- Job: the upper seat of a coil spring on a small damper, movable by hand to trim the vehicle's ride height.
- The damper's body is aluminium, with an M12 x 1 outside thread 21 mm long.
- The spring is 15.5 mm across outside, of 1.3 or 1.4 mm wire. It presses with 12 to 14 N at rest and up to 27 N at full stroke. At full droop, with the ring at the top of its thread, it is squeezed by only 1.5 mm and presses with 1.5 to 1.8 N.
- Spring rate: about 1 N per mm.
- The setting must hold through vibration, but no tool should be needed to change it.
- A larger shoulder of the damper body lies above the thread.
- Outdoors in sand. The vehicle has six dampers.

A threaded ring, knurled for the fingers, does this job. A smooth rim can slip in oily or sandy fingers, so a straight knurl of 84 grooves runs all round, at 0.6 mm pitch and 0.25 mm deep. That depth leaves flats 0.1 mm wide on the crests, and lets the grooves run out in the chamfers, clear of the face that the spring bears on. One turn on the M12 x 1 thread moves the seat by 1 mm and changes the spring's force by about 1 N, fine enough to level the vehicle.

No lock screw is needed: from the top of the thread downward the spring presses on the ring even at full droop, and on so fine a pitch that load holds it where it is set. The ring can be screwed 2 mm further up, to the shoulder, but beyond 1.5 mm the spring comes loose at full droop and the setting can wander. So the vehicle is levelled by screwing rings down from the top of the thread.

The ring is 16 mm across, so the coil bears on its face. It is 5 mm wide, which gives five turns of thread; at 27 N strength is no question, and the length keeps the ring square to the body. Both outer edges have a 0.3 mm chamfer.

I turn it from 6061-T6, the same family as the body, so both expand alike, and anodise it against wear and weather.

CAD program (FreeCAD, mm):

```python
"""Spring collar."""

import math
import FreeCAD as App
import Part
from FreeCAD import Vector

CAP_D = 16
BODY_LOW_D = 12
COLLAR_SPAN = (37, 42)
KNURL_PITCH, KNURL_DEPTH = 0.6, 0.25  # shallower than the chamfers, in which the grooves run out
EZ = Vector(0, 0, 1)


def rod(d, span):
    return Part.makeCylinder(d / 2, span[1] - span[0], Vector(0, 0, span[0]))


def ends(body, c=0.3):
    """The round body with a chamfer at each end."""
    return body.makeChamfer(c, [e for e in body.Edges if isinstance(e.Curve, Part.Circle)])


KNURL_GROOVES, KNURL_ROOT = round(math.pi * CAP_D / KNURL_PITCH), CAP_D / 2 - KNURL_DEPTH
KNURL_RADII = (KNURL_ROOT + KNURL_PITCH / 2, KNURL_ROOT)  # sharp 90 degree ridges, which the rim cuts down to flats
KNURL = [Vector(KNURL_RADII[k % 2] * math.cos(a), KNURL_RADII[k % 2] * math.sin(a), 0) for k, a in ((k, math.pi * k / KNURL_GROOVES) for k in range(2 * KNURL_GROOVES))]


def make_spring_collar():
    """Knurled, and drawn without its thread; the spring's load keeps it set.
    z runs down the damper from its top eye, and the spring bears on z = 42."""
    collar = ends(rod(CAP_D, COLLAR_SPAN))
    collar.rotate(Vector(0, 0, 0), EZ, 180 / KNURL_GROOVES)  # the seam lies in a groove, so it splits no flat
    knurl = Part.Face(Part.makePolygon([*KNURL, KNURL[0]])).extrude(EZ * (COLLAR_SPAN[1] + 1))
    return collar.common(knurl).cut(rod(BODY_LOW_D, COLLAR_SPAN))


result = make_spring_collar()
Part.show(result)
```
